- Dry housing for the gearmotor of a vertical thruster on an underwater vehicle; 80 a year.
- Datum: the cap's joint face, on the axis, positive toward the propeller.
- Cap: 35.95 mm spigot, 7 deep, with an O-ring; eight M2 screws on a 42 mm circle.
- Gearmotor: 35 mm across, 64 long, front face at 96; 14 mm pilot, four M2.5 threads on a 19 mm circle.
- Bearing housing: enters at 131 with an M26 x 1 thread, 14 mm long overall, and a 27 mm sealing land; its flange is 31 mm.
- Saddle on the hull: a round seat of 20.25 mm radius from 52 to 100. A strap over it starts at 38.
- Cable gland M10 x 1 at 14, on an 18 mm sealing nut; two M5 test plugs.
- 35 N of thrust either way, 15 bar outside, salt water.

The saddle allows a neck of barely 20 mm radius round a 35 mm motor, so the wall is what remains. I turn and bore the can from 6061-T6 bar and anodise it.

The bore is 36 mm and the neck 40, which leaves 2 mm. At 15 bar that is 1.5 x 20 / 2 = 15 MPa. Toward the cap the can grows to 48 mm, because the eight M2 threads and the cable ports need thicker wall. The shoulder between them stands 1 mm from the strap, so the can cannot slide far toward the propeller if the clamp slips.

A 4 mm wall at 96 carries the motor. Its screws go in from the propeller's end before the bearing housing closes it. The nose narrows to 31 mm, flush with the housing's flange, and its bore has a tapered mouth that eases the O-ring in. Flat spot faces are milled for the gland and both test plugs.

CAD program (CadQuery, mm):

```python
"""Lift can."""

import cadquery as cq

EDGE = 0.5
CAN_R, CAN_BORE_R, NECK_R, NOSE_R = 24, 18, 20, 15.5
CAP_CIRCLE = 42
LIFT_CAN = 131
NECK_FROM = 37
NECK_TO = 100
GLAND_AT, GLAND_SEAT_R, TEST_PLUG_AT, TEST_SEAT_R = 14, 22.3, 12, 23.3
LIFT_PLUGS = (105, -105)
MOTOR_FACE = 35
MOTOR_WALL = 4
MOTOR_CIRCLE = 19
MOTOR_PILOT = 14
NOSE_LAND = 27
NOSE_THREAD = 26
NOSE_SPIGOT = 14
GLAND_SPOT = 18.5
PITCH = {2: 0.4}  # ISO metric coarse


def turned(*corners):
    """Revolves a half section of corners (radius, length)."""
    return cq.Workplane("XZ").polyline(corners).close().revolve(360, (0, 0), (0, 1))


def tap(d, depth):
    """Blind threads, with the tap drill's hole and point beneath."""
    core, floor = d - PITCH[d], depth + 2 * PITCH[d]
    return turned((0, 0), (d / 2, 0), (d / 2, depth), (core / 2, depth), (core / 2, floor), (0, floor + 0.3 * core))


def port(angle, z, r, face, thread):
    """A radial hole with its spot face, at an angle round the z axis."""
    spot = cq.Workplane("YZ", origin=(r, 0, z)).circle(face / 2).extrude(3)
    hole = cq.Workplane("YZ", origin=(r, 0, z)).circle(thread / 2).extrude(-7)
    return spot.union(hole).rotate((0, 0, 0), (0, 0, 1), angle)


step = NECK_FROM - 10
can = turned(
    (0, 0), (CAN_R - EDGE, 0), (CAN_R, EDGE), (CAN_R, step), (CAN_R - 0.7, step + 0.7),
    (CAN_R - 0.7, NECK_FROM - 2), (NECK_R, NECK_FROM), (NECK_R, NECK_TO),
    (NOSE_R, NECK_TO + 5), (NOSE_R, LIFT_CAN), (0, LIFT_CAN),
)

# Motor room, motor wall, and the bearing housing's seat
wall = LIFT_CAN - MOTOR_FACE
thread_from = LIFT_CAN - NOSE_SPIGOT - 2
can = can.cut(turned(
    (0, 0), (CAN_BORE_R + 0.4, 0), (CAN_BORE_R, 1.2), (CAN_BORE_R, wall),
    (MOTOR_PILOT / 2, wall), (MOTOR_PILOT / 2, wall + MOTOR_WALL),
    ((NOSE_THREAD - 1) / 2, wall + MOTOR_WALL), ((NOSE_THREAD - 1) / 2, thread_from),
    (NOSE_THREAD / 2, thread_from), (NOSE_THREAD / 2, LIFT_CAN - 7),  # M26 x 1
    (NOSE_LAND / 2, LIFT_CAN - 7), (NOSE_LAND / 2, LIFT_CAN - 1),
    (NOSE_LAND / 2 + 0.35, LIFT_CAN), (0, LIFT_CAN),
))

# Motor screws
can = can.cut(
    cq.Workplane("XY", origin=(0, 0, wall))
    .polarArray(MOTOR_CIRCLE / 2, 0, 360, 4)
    .circle(2.7 / 2)
    .extrude(MOTOR_WALL)
)

# Cap screws
cap_screw = tap(2, 4.5).val()
can = can.cut(
    cq.Workplane("XY")
    .polarArray(CAP_CIRCLE / 2, 22.5, 360, 8)
    .eachpoint(lambda loc: cap_screw.moved(loc))
)

# The ports
can = can.cut(port(0, GLAND_AT, GLAND_SEAT_R, GLAND_SPOT, 10))
for angle in LIFT_PLUGS:
    can = can.cut(port(angle, TEST_PLUG_AT, TEST_SEAT_R, 9, 5))

result = can
```
